The lid of a mower's electrics box rests over a narrow ledge at the front. Rain must not run in between them.

Take the outer face of the box's front wall and its middle as the datum. The ledge is 312 mm long, centred, and reaches 22 mm back; its first 4 mm are a bend, and the lid also begins at 4 mm. Between 122 mm left and 122 mm right the ledge reaches back only 16 mm, so that the batteries can be lifted past it. Lid and ledge stand 1 mm apart. Two M5 screws, 138 mm either side of the middle and 13 mm back, pull them together. The lid is taken off for service, and nothing may hang in the batteries' way. Quantity: 600 a year.

Two screws 276 mm apart can't press a hard gasket down in the middle, so I use soft closed-cell foam. It is 1.5 mm thick and is squeezed by a third in the 1 mm gap, which takes little force from the lid. One side is adhesive and sticks to the lid.

The outline follows the flat of the ledge: 312 mm long, from 4 to 22 mm back at the ends, and cut back to 16 mm between them. That leaves a 12 mm band in the middle, with nothing overhanging the opening. The wider ends surround the screws, which pass through 5.5 mm holes. A steel-rule die cuts it in one stroke.

CAD program (build123d, mm):

```python
"""Front seal, as cut. x runs from the middle, y toward the back with the front wall's outer face at y = 220, and z up from the ledge."""

import math
from build123d import *

SHEET_T = 2
BOX_Y = (220, 443)
FLANGE_W = 22
FRONT_SEAL_T = 1.5
LEDGE_X, LEDGE_NOTCH = 156, (122, 236)  # the ledge is cut back, so that the batteries lift straight out
LID_TOP_SCREWS = [(-138, 233), (138, 233)]
CLEAR = {3: 3.4, 4: 4.5, 5: 5.5, 6: 6.6, 8: 9, 10: 11}  # clearance holes
CUT = Mode.SUBTRACT


def across(axis, at=0):
    """The sketch plane square to an axis: (y, z) for x, (x, z) for y, (x, y) for z."""
    return {"x": Plane.YZ.offset(at), "y": Plane.XZ.offset(-at), "z": Plane.XY.offset(at)}[axis]


def prism(sketch, axis, a, b, mode=Mode.ADD, taper=0):
    """Extrudes a sketch along an axis from a to b."""
    way = Vector(*(float(axis == k) for k in "xyz")) * math.copysign(1, b - a)
    faces = [face if face.normal_at().dot(way) > 0 else -face for face in (across(axis, a) * sketch).faces()]
    extrude(faces, abs(b - a), dir=way, taper=taper, mode=mode)


def polygon(points, radius=0):
    with BuildSketch() as sketch:
        Polygon(*points)
        if radius:
            fillet(sketch.vertices(), radius)
    return sketch.sketch


def box(u, v, radius=0):
    return polygon([(u[0], v[0]), (u[1], v[0]), (u[1], v[1]), (u[0], v[1])], radius)


def both(size, middle=0):
    return (middle - size / 2, middle + size / 2)


def circles(points, d, bore=0):
    with BuildSketch() as sketch:
        with Locations(*points):
            Circle(d / 2)
            if bore:
                Circle(bore / 2, mode=CUT)
    return sketch.sketch


LID_Y = BOX_Y[0] + 2 * SHEET_T


def ledge_notch(a, b):
    prism(box(both(2 * LEDGE_NOTCH[0]), (LEDGE_NOTCH[1], BOX_Y[0] + 2 * FLANGE_W), 3), "z", a, b, CUT)


with BuildPart() as seal:
    prism(box(both(2 * LEDGE_X), (LID_Y, BOX_Y[0] + FLANGE_W), 1), "z", 0, FRONT_SEAL_T)
    ledge_notch(0, FRONT_SEAL_T)
    prism(circles(LID_TOP_SCREWS, CLEAR[5]), "z", 0, FRONT_SEAL_T, CUT)

result = seal.part
```
